A desktop haptic arm shows that its force is on by a small light high on its front, and this part is the light's window. It fills an oval opening in a painted cast wall, 13 mm wide and 5 mm high with end arcs of 1.3 mm radius. The opening narrows toward the front by 1.5 degrees a side. Take the flat seat behind the wall as datum: it measures 18.5 x 10.5 mm round the opening, and the wall's front is 5 mm ahead of it at the middle. A 3 mm LED, whose dome reaches 4.2 mm beyond its 3.8 mm rim, must be held behind the window. Fingers may press on it from the front. 1,000 are needed a year.

The light has to spread over an oval much wider than the LED, and a finger must not push the window in or out. I mould it in a light-diffusing grade of polycarbonate, tinted yellow-green; a clear one would show the LED as a spot in the middle.

The plug follows the opening with a gap of 0.15 mm all round and has the same 1.5 degree taper, so it goes in from behind. A coat of paint in the opening takes about 0.06 mm of the gap, which leaves 0.09 mm for glue and the tolerances of both parts. With a gap of only 0.04 mm, the plug wedges about 0.8 mm before its flange meets the seat. A flange of 17 x 9 mm, 1.5 mm thick, lies on the seat and takes any pull from the front, and the glue holds it against a push. It also hides the gate.

The plug stands 0.6 mm proud at the middle, with its edge rounded 0.8 mm. A 3.12 mm pocket, 4.6 mm deep, centres the LED, which is glued in at its rim, and leaves 0.4 mm ahead of its dome. In front of the pocket 2.5 mm of plastic remains to spread the light. Above and below it the wall is about 0.8 mm.

The part in CadQuery (millimetres):

```python
"""Lamp lens. Y points up and Z to the front; the seat lies at Z = -11, and the oval's middle at X = 0, Y = 208."""

import math
import cadquery as cq

BAND_DEPTH = 6
LAMP_Y, LAMP_W, LAMP_H, LAMP_END_R = 208, 13, 5, 1.3
LAMP_SEAT, LENS_FLANGE = 11, 1.5
LENS_GAP = 0.15  # round the plug: the opening's paint takes 0.06, and the rest is for glue and tolerances


def polar(r, angle):
    return (r * math.cos(math.radians(angle)), r * math.sin(math.radians(angle)))


def lamp_face(z, more=0.0):
    """An oval of four arcs."""
    end, rise, r = LAMP_W / 2 - LAMP_END_R, LAMP_H / 2 - LAMP_END_R, LAMP_END_R + more
    u, v = polar(r, 90 - 2 * math.degrees(math.atan2(rise, end)))
    return (
        cq.Workplane("XY", origin=(0, LAMP_Y, z))
        .moveTo(end + u, -v)
        .threePointArc((end + r, 0), (end + u, v))
        .threePointArc((0, rise + r), (-end - u, v))
        .threePointArc((-end - r, 0), (-end - u, -v))
        .threePointArc((0, -rise - r), (end + u, -v))
        .close()
    )


plug = (
    lamp_face(-LAMP_SEAT, -LENS_GAP)
    .extrude(LAMP_SEAT - BAND_DEPTH + 0.6, taper=1.5)
    .faces(">Z")
    .edges()
    .fillet(0.8)
)
flange = lamp_face(-LAMP_SEAT - LENS_FLANGE, 2).extrude(LENS_FLANGE, taper=3)
bore = (
    cq.Workplane("XY", origin=(0, LAMP_Y, -LAMP_SEAT - LENS_FLANGE))
    .circle(3.12 / 2)
    .extrude(4.6, taper=0.5)
)

result = plug.union(flange).cut(bore)
```
